Design the fixed part of the right half of a survey drone's V-tail. Here s runs outwards along the panel from the V's apex, and y aft from the wing's leading edge.

- Root: a hollow cap, 19.6 mm high outside, ends at s = 32. Its room is 16 mm high, from y = 735 to 821 and in to s = 21.6. The tail mount behind it reaches y = 875.
- A 6 mm sleeve lies at y = 774, from s = 20 to 108. A 4 mm spar runs from (48, 783) to (290, 851).
- The control surface hinges from (54, 870) to (345, 917), on 2.5 mm shanks that reach 15 mm forward, at 16, 130 and 244 mm along.
- A servo, 29 × 27 × 12 mm, lies near (79, 818) and is reached from below. Its lead leaves through the root at y = 806.

Panel and surface together need at least 0.038 m². The air load is 15 N at s = 175. We build 2,000 a year.

The sleeve and the spar take the bending, so the panel itself can be solid EPO bead foam, steam-moulded in two tool halves.

The servo sets the thickness. The section is 19 mm at the root and still 18 mm over the 12 mm case, then thins to 5 mm at the tip. The chord, surface included, falls from 171 to about 70 mm, which gives about 0.042 m².

The grooves for sleeve and spar, the lead's channel and the servo's pocket open to the underside, so the tool needs no slides for them. Sleeve and spar overlap from s = 48 to 108, so the load can pass from one to the other.

At the root a spigot 14 mm thick enters the cap and ends at y = 816, short of the cap's closed part. Inboard of s = 50 the rear corner is cut away to clear the mount. The hinge holes are drilled afterwards, to 16 mm forward of the axis.

The model, in FreeCAD:

```python
"""Right tail panel. It is drawn as the left one, with x = s, and mirrored at the end, so the finished part lies at x = -s; z is up, square to the panel."""

import math
import FreeCAD as App
import Part
from FreeCAD import Vector

GLUE = 0.1  # bond line
SEAM = 0.3  # gap round hatches and covers
WALL = 1.6
DRAFT = 1
FOAM_DRAFT = 3
RIB_WEB = WALL
SOCKET_FLOOR = 20
TAIL_ROOT = 32
CAP_NOSE = 733
CAP_SHOULDER = 772
CAP_HALF = 9.8
TAIL_EDGE = 3
TAIL = [  # s, nose, tail, thickness
    (TAIL_ROOT, 735, 906, 19), (150, 777, 924, 17), (270, 820, 942, 13), (300, 832, 946, 11), (320, 843, 949, 10),
    (333, 855, 951, 9), (341, 867, 952, 7), (345, 882, 953, 5)]
TAIL_STATIONS = [TAIL_ROOT, 72, 112, 152, 192, 232, 270, 300, 320, 333, 341, 345]
NOTCH_S, NOTCH_Y = 50, 838
TAIL_JOINER_Y = 774
TAIL_SLEEVE_D = 6
TAIL_SLEEVE_END = 108
TAIL_SPAR_D, TAIL_SPAR = 4, ((48, 783, 0), (290, 851, 0))
SERVO_PLUG = (10, 8, 3)
TAIL_PLUG_Y = 806
TAIL_LEAD_WAY = [(28, 802), (40, 802), (50, 792), (65, 792), (65, 799), (53, 799), (43, 810), (28, 810)]
TAIL_SPIGOT_END = 816
VENT_D, VENT_DEPTH = 5, 0.4
PANEL_VENTS = [(82, 850), (153, 862), (189, 848), (231, 836), (226, 875), (302, 861)]
RUDDERVATOR = dict(line=((54, 870, 0), (345, 917, 0)), rod=36, servo_tilt=1.5, hinges=(16, 130, 244))
HINGE_GAP = 0.6
END_GAP = 1.2
HINGE_D = 2.5
HINGE_L = 15
NOTCH_W = 5.4
NOTCH_L = 2.4
ROD_SPAN = 48
SERVO_L, SERVO_T, SERVO_H, SERVO_TOP, SERVO_SHAFT, LUG_L, LUG_T, LUG_X = 29, 12, 27, 6, 7, 40, 2, 11
SERVO_Y = -ROD_SPAN + SERVO_SHAFT - SERVO_L / 2
LEAD_X, LEAD_Y, LEAD_Z = -40, -56, -1.5  # where the servo's plug meets its socket
COVER_X = -18
COVER_Y = -55
COVER_W = 54
COVER_L = 48
COVER_R = 4
X, Z = Vector(1, 0, 0), Vector(0, 0, 1)


def between(rows, at):
    """The row at a place between two rows."""
    a, b = next(((a, b) for a, b in zip(rows, rows[1:]) if at <= b[0]), rows[-2:])
    return tuple(p + (q - p) * (at - a[0]) / (b[0] - a[0]) for p, q in zip(a, b))


def spline(points):
    curve = Part.BSplineCurve()
    curve.interpolate(Points=points, Parameters=[float(k) for k in range(len(points))])
    return curve.toShape()


def foil_point(row, s):
    """A point of a wing section: s runs from -1 (trailing edge, below) over 0 (nose) to 1 (trailing edge, above)."""
    station, nose, tail, thick = row
    u = s * s
    half = 5 * thick * (0.2969 * abs(s) - 0.126 * u - 0.3516 * u ** 2 + 0.2843 * u ** 3 - 0.1036 * u ** 4) + TAIL_EDGE / 2 * u ** 2
    return Vector(station, nose + (tail - nose) * u, math.copysign(half, s))


def foil(row):
    """A wing section's outline."""
    points = [foil_point(row, k / 10) for k in range(-10, 11)]
    return Part.Wire([spline(points), Part.makeLine(points[-1], points[0])])


def prism(corners, z0, z1):
    """An upright body from corners (x, y)."""
    points = [Vector(x, y, z0) for x, y in corners]
    return Part.Face(Part.makePolygon(points + points[:1])).extrude(Z * (z1 - z0))


def block(x0, x1, y0, y1, z0, z1):
    return Part.makeBox(x1 - x0, y1 - y0, z1 - z0, Vector(x0, y0, z0))


def rectangle(x, y, z, width, length, radius):
    """A level rectangle round (x, y, z), with rounded corners if it has a radius."""
    w, h = width / 2 - radius, length / 2 - radius
    centres = [Vector(x + w, y + h, z), Vector(x - w, y + h, z), Vector(x - w, y - h, z), Vector(x + w, y - h, z)]
    if not radius:
        return Part.makePolygon(centres + centres[:1])
    arcs = [Part.makeCircle(radius, c, Z, 90 * k, 90 * k + 90) for k, c in enumerate(centres)]
    edges = []
    for a, b in zip(arcs, arcs[1:] + arcs[:1]):
        edges += [a, Part.makeLine(a.Vertexes[-1].Point, b.Vertexes[0].Point)]
    return Part.Wire(edges)


def pad(x, y, width, length, radius, z0, z1, draft=0.0):
    """A rounded block that has its size at z0 and widens by the draft towards z1."""
    grow = abs(z1 - z0) * math.tan(math.radians(draft))
    return Part.makeLoft([rectangle(x, y, z0, width, length, radius),
                          rectangle(x, y, z1, width + 2 * grow, length + 2 * grow, radius + grow if radius else 0)], True, True)


def peg(a, b, d, draft=0.0):
    """A round bar from a to b that widens by the draft on its way."""
    length = (b - a).Length
    if draft:
        return Part.makeCone(d / 2, d / 2 + length * math.tan(math.radians(draft)), length, a, b - a)
    return Part.makeCylinder(d / 2, length, a, b - a)


def groove(a, b, d, opens, depth=40):
    """A round-bottomed groove for a tube from a to b."""
    a, b, r = Vector(*a), Vector(*b), d / 2 + GLUE / 2
    axis = (b - a).normalize()
    out = (opens - axis * opens.dot(axis)).normalize()
    side, flare = axis.cross(out), depth * math.tan(math.radians(FOAM_DRAFT))
    corners = [a + side * r, a + side * (r + flare) + out * depth, a - side * (r + flare) + out * depth, a - side * r]
    rim = [Part.makeLine(p, q) for p, q in zip(corners, corners[1:])]
    rim.append(Part.Arc(corners[3], a - out * r, corners[0]).toShape())
    return Part.Face(Part.Wire(rim)).translated(axis * -GLUE).extrude(b - a + axis * (2 * GLUE))


def cut_away(shape, bodies):
    for body in bodies:
        shape = shape.cut(body)
    return shape


def placed(shape, frame):
    return shape.transformed(frame.toMatrix())


def hinge_line():
    """The level frame at the inner end of the left surface's hinge, in its panel's coordinates, and the hinge's length."""
    a, b = (Vector(*end) for end in RUDDERVATOR["line"])
    return App.Placement(a, App.Rotation(X, b - a)), (b - a).Length


def link_frame():
    """On the hinge axis in the pushrod's plane: y aft, z up."""
    return hinge_line()[0] * App.Placement(Vector(RUDDERVATOR["rod"], 0, 0), App.Rotation(X, RUDDERVATOR["servo_tilt"]))


def hinge_holes(aft):
    """Start and end of the holes for the hinge points, in the surface (aft = 1) or in its panel (-1)."""
    frame = hinge_line()[0]
    return [(frame.multVec(Vector(x, aft * 1.5, 0)), frame.multVec(Vector(x, aft * (HINGE_L + 1), 0))) for x in RUDDERVATOR["hinges"]]


def knuckle_notches():
    frame = hinge_line()[0]
    return [placed(block(x - NOTCH_W / 2, x + NOTCH_W / 2, -NOTCH_L, NOTCH_L, -20, 20), frame) for x in RUDDERVATOR["hinges"]]


def surface_gap():
    """What a panel gives up to its surface."""
    frame, length = hinge_line()
    more = 20
    return [placed(block(-END_GAP - more, length + END_GAP + more, -HINGE_GAP, 80, -25, 25), frame), *knuckle_notches()]


def servo_pocket():
    """The room for a servo with its lugs, arm, connector and cover, open to the underside."""
    top, under, lean = SERVO_T / 2, -SERVO_T / 2 - 12, 4
    rooms = [pad(-SERVO_TOP - SERVO_H / 2, SERVO_Y, SERVO_H + 0.4, SERVO_L + 0.4, 0, top, under, lean),  # case
             pad(-LUG_X, SERVO_Y, LUG_T + 1, LUG_L + 1, 0, top, under, lean),  # lugs
             pad(-3, -ROD_SPAN - 4, 14, 27, 0, top - 0.5, under, lean),  # arm
             pad(LEAD_X - SERVO_PLUG[2] / 2 + 5, LEAD_Y, 10, 43, 0, LEAD_Z + SERVO_PLUG[1] / 2, under, DRAFT),  # plug and socket, against its wall
             pad(LEAD_X + 7, LEAD_Y + 17, 12, 8, 0, LEAD_Z + 2, under, lean),  # the lead's turn
             pad(COVER_X, COVER_Y, COVER_W + 2 * SEAM, COVER_L + 2 * SEAM, COVER_R, -top, under - 1, lean)]
    frame = link_frame()
    return [placed(room, frame) for room in rooms]


def drilled(holes):
    return [peg(a, b, HINGE_D) for a, b in holes]


def tail_loft():
    return Part.makeLoft([foil(between(TAIL, s)) for s in TAIL_STATIONS], True, False, False, 8)


def bullet(s, grow, end):
    """The outline of the tail's root cap at a place along the span, grown by some amount, back to y = end."""
    half, length = CAP_HALF + grow, CAP_SHOULDER - CAP_NOSE + grow
    points = [Vector(s, CAP_SHOULDER - length * math.cos(a) ** 0.9, half * math.sin(a)) for a in (k * math.pi / 16 * 0.9999 for k in range(-8, 9))]
    corners = [points[-1], Vector(s, end, half), Vector(s, end, -half), points[0]]
    return Part.Wire([spline(points), *(Part.makeLine(p, q) for p, q in zip(corners, corners[1:]))])


def bullet_body(s0, grow0, s1, grow1, end):
    return Part.makeLoft([bullet(s0, grow0, end), bullet(s1, grow1, end)], True, True)


def vent_marks(places):
    marks = []
    for s, y in places:
        row = between(TAIL, s)
        a, b = (foil_point(row, math.sqrt((y + step - row[1]) / (row[2] - row[1]))) for step in (-VENT_D / 2, VENT_D / 2))
        out = X.cross(b - a).normalize()
        middle = (a + b) * 0.5
        marks.append(peg(middle - out * VENT_DEPTH, middle + out * 2, VENT_D, 20))
    return marks


def tail_skin():
    skin = tail_loft().fuse(bullet_body(SOCKET_FLOOR + RIB_WEB, -WALL - 1.2, TAIL_ROOT, -WALL - 1, TAIL_SPIGOT_END))
    notch = prism([(20, NOTCH_Y - 2), (NOTCH_S - 6, NOTCH_Y), (NOTCH_S, NOTCH_Y + 12), (NOTCH_S + 2, 920), (20, 920)], -20, 20)
    return cut_away(skin, [notch, *surface_gap(), *vent_marks(PANEL_VENTS)])


def tail_hollows():
    """Grooves for sleeve, spar and lead, and the servo's pocket."""
    return [groove((SOCKET_FLOOR, TAIL_JOINER_Y, 0), (TAIL_SLEEVE_END, TAIL_JOINER_Y, 0), TAIL_SLEEVE_D, -Z, 20),
            groove(*TAIL_SPAR, TAIL_SPAR_D, -Z, 20),
            pad(SOCKET_FLOOR + 6, TAIL_PLUG_Y, 14, SERVO_PLUG[1] + 1, 0, 2, -20, FOAM_DRAFT),
            prism(TAIL_LEAD_WAY, -20, 0.5), *servo_pocket()]


def make_left_tail_panel():
    return cut_away(tail_skin(), tail_hollows() + drilled(hinge_holes(-1)))


part = make_left_tail_panel()

result = part.mirror(Vector(0, 0, 0), X)
Part.show(result)
```
